Two gears in a robot's wrist run in grease behind an opening that this part has to close, on a gasket squeezed to 0.8 mm. With the first gear's axis as the datum and the second at (120, 0), the rim is 188 mm across round the first and 110 mm round the second, and has M5 threads on a 174 mm circle at 80, 145, 215 and 280° and at (140, ±56). The gears' end screws have heads 10 mm across that stand 5 mm proud of the rim's face; a hose clamp, 72 × 30 mm and held by two M6 screws 58 mm apart that reach 9 mm past its foot, must stand outside at (112, 40), with its long side and its screws along y and then turned by −15°; and the grease needs an outlet for an M8 plug. 1,500 a year; the shop's deburring tumbler takes pieces up to 300 mm long.

The clamp sets the thickness. Its M6 threads are 11 mm deep in aluminium, and the drill's point ends 14.5 mm down. Plate of 15.88 mm keeps those holes blind, so no grease follows the screws.

A flat 6061-T6 blank is enough: it is laser-cut, drilled and tapped. At 268 mm long it also fits the tumbler, which breaks its edges.

- The outline follows the rim, but is wider on the clamp's side: 90 mm from the centre line at the far end, against 62 on the other.
- Two blind recesses, 14 mm across and 6 deep, clear the end screws' heads. These reach 4.2 mm into the cover once the gasket is squeezed.
- Six 5.5 mm holes take the rim's screws.
- The M8 outlet goes through at (−50, −30), over the large gear's room.

The model, in CadQuery:

```python
"""Cheek cover."""

import math
import cadquery as cq

PITCH = {3: 0.5, 4: 0.7, 5: 0.8, 6: 1, 8: 1.25, 10: 1.5, 12: 1.75, 16: 2, 36: 2}  # ISO 261; M36 is fine
CLEARANCE = {3: 3.4, 4: 4.5, 5: 5.5, 6: 6.6, 8: 9, 10: 11, 12: 13.5, 16: 17.5}  # ISO 273


def polar(radius, angle):
    return radius * math.cos(math.radians(angle)), radius * math.sin(math.radians(angle))


def at_angles(d, angles):
    return tuple(polar(d / 2, angle) for angle in angles)


CLAMP_SPOTS = [(0, -29), (0, 29)]
TRANSFER_CENTRES = 75 + 45
CHEEK_SHEET = 15.88
CHEEK_BOLTS = [*at_angles(174, (80, 145, 215, 280)), (140, 56), (140, -56)]
CHEEK_EDGE = [(-94, -116), (174, -62)]
FORK_CLAMP_AT = cq.Location((112, 40, CHEEK_SHEET), (0, 0, 1), -15)
CLAMP_HEIGHT, CLAMP_SCREW = 66, 75


def tapped(m, depth):
    """A blind tapped hole, down from the origin."""
    core, floor = round(m - PITCH[m] + 0.01, 1), -depth - 2 * PITCH[m]
    return (
        cq.Workplane("XZ")
        .polyline([(0, floor - 0.3 * core), (core / 2, floor), (core / 2, -depth), (m / 2, -depth), (m / 2, 0), (0, 0)])
        .close()
        .revolve(360, (0, 0), (0, 1))
        .val()
    )


def drilled(d, depth):
    """A blind drilled hole, up from the origin."""
    return (
        cq.Workplane("XZ")
        .polyline([(0, 0), (d / 2, 0), (d / 2, depth), (0, depth + 0.3 * d)])
        .close()
        .revolve(360, (0, 0), (0, 1))
        .val()
    )


piece = (
    cq.Workplane("XY")
    .polyline([*CHEEK_EDGE, (174, 90), (-94, 98)])
    .close()
    .extrude(CHEEK_SHEET)
)
piece = piece.edges("|Z and <X").fillet(92)
piece = piece.edges("|Z and >X").edges("<Y").fillet(30)
piece = piece.edges("|Z and >X").edges(">Y").fillet(20)

piece = (
    piece.faces(">Z")
    .workplane(origin=(0, 0, 0))
    .pushPoints(CHEEK_BOLTS)
    .hole(CLEARANCE[5])
)
piece = piece.faces(">Z").workplane(origin=(0, 0, 0)).pushPoints([(-50, -30)]).hole(8)

clamp_hole = tapped(6, CLAMP_SCREW - CLAMP_HEIGHT + 2 * PITCH[6])
for x, y in CLAMP_SPOTS:
    piece = piece.cut(clamp_hole.moved(FORK_CLAMP_AT * cq.Location((x, y, 0))))

for x in (0, TRANSFER_CENTRES):
    piece = piece.cut(drilled(14, 6).moved(cq.Location((x, 0, 0))))

result = piece
```
